- Two magnets are glued into a motor can. In each gap between them, this part pushes their edges apart while the glue cures, and then stays in the motor for good.
- Datum: motor axis, with x through the middle of the gap.
- Can bore: radius 28.
- Magnets: 55 long, from radius 23 to 27.95, with radial edges at 30° either side of x. The inner edges of their ends are chamfered 1 mm at 45°.
- A 4 mm screw runs lengthwise through the gap at radius 25.5 on x, and must not be touched.
- The armature turns at radius 22.5.
- Push: at least 100 N on each edge. The part must not creep out endwise.
- Fitted by hand from inside the bore.
- 100,000 a year.

The screw fills the middle of the gap, so the spring passes behind it, away from the armature. Between screw and can there is only 0.5 mm. Strip of 0.3 mm spring steel fits there and leaves 0.2 mm to the screw.

In the motor the strip is one bow of about 13 mm inside radius over 105 degrees, its crown against the can. Straight legs of 2.5 mm reach the magnets' edges. One continuous curve spreads the bending over the whole span, where a sharp corner would collect it. The strip is formed with its legs wider than they sit, and snaps in. Formed to the shape in which it sits, it would press with only some 55 N. So the program draws it as it is formed: a free bow of 15.3 mm inside radius over 89 degrees, on the same length of strip, which puts each leg's end about 0.7 mm further out. I estimate a push near 270 N, to be tested.

It is 59.2 mm long. A tab 2 mm wide at each corner runs 1.4 mm further and reaches behind the magnets' ends, with 0.2 mm of play over their 55 mm, so the spring cannot walk out. The tabs stay 0.8 mm clear of the armature.

The tabs cross the magnets' edges at radius 24.1, and the flat of the magnets' ends starts at 24, so they face mostly the chamfer, and the play can grow by a few tenths. The chamfer alone is a weak stop, as a leg can bend inward and climb it while the crown stays on the can. Friction holds the spring all the same: the two edges press it against the can with 2 x 270 x sin 30° = 270 N, so at a friction of 0.1, edges and can together grip it with 0.1 x 3 x 270 = 81 N endwise. The spring weighs 4 g.

CAD program (FreeCAD, mm):

```python
"""Magnet spring. A bow, curved over its span, whose crown lies on the can, behind the tie screw, and whose legs push the magnets' edges apart; a tab at each corner reaches behind their ends. Drawn as it is formed, not as it sits in the motor."""

import math
import FreeCAD as App
import Part
from FreeCAD import Vector

CAN_BORE = 56
MAGNET_L = 55
SEAT_R, SEAT_ANGLE = 13, 105  # the bow as the magnets' edges hold it in the motor
BOW_T, BOW_R, BOW_LEG = 0.3, 15.3, 2.5  # the free bow is wider, which makes the push
BOW_ANGLE = SEAT_ANGLE * (SEAT_R + BOW_T / 2) / (BOW_R + BOW_T / 2)  # on the same length of strip
BOW_CENTRE = CAN_BORE / 2 - BOW_T - BOW_R
BOW_TAB_W, BOW_TAB_L = 2, 1.4
BOW_W = MAGNET_L + 0.2 + 2 * BOW_TAB_W


def polar(r, degrees):
    return r * math.cos(math.radians(degrees)), r * math.sin(math.radians(degrees))


def bow_section(leg):
    c, s = polar(1, BOW_ANGLE / 2)
    edges = []
    tips = []
    for r in (BOW_R, BOW_R + BOW_T):
        knees = [Vector(BOW_CENTRE + r * c, side * r * s, 0) for side in (1, -1)]
        ends = [knee + Vector(-leg * s, side * leg * c, 0) for knee, side in zip(knees, (1, -1))]
        edges.append(Part.LineSegment(ends[0], knees[0]).toShape())
        edges.append(Part.Arc(knees[0], Vector(BOW_CENTRE + r, 0, 0), knees[1]).toShape())
        edges.append(Part.LineSegment(knees[1], ends[1]).toShape())
        tips.append(ends)
    for inner, outer in zip(*tips):
        edges.append(Part.LineSegment(inner, outer).toShape())
    return Part.Face(Part.Wire(Part.sortEdges(edges)[0]))


part = bow_section(BOW_LEG).extrude(Vector(0, 0, BOW_W))
tabs = []
for z in (0, BOW_W - BOW_TAB_W):
    tab = bow_section(BOW_LEG + BOW_TAB_L).extrude(Vector(0, 0, BOW_TAB_W))
    tabs.append(tab.translated(Vector(0, 0, z)))

result = part.multiFuse(tabs).removeSplitter()
Part.show(result)
```
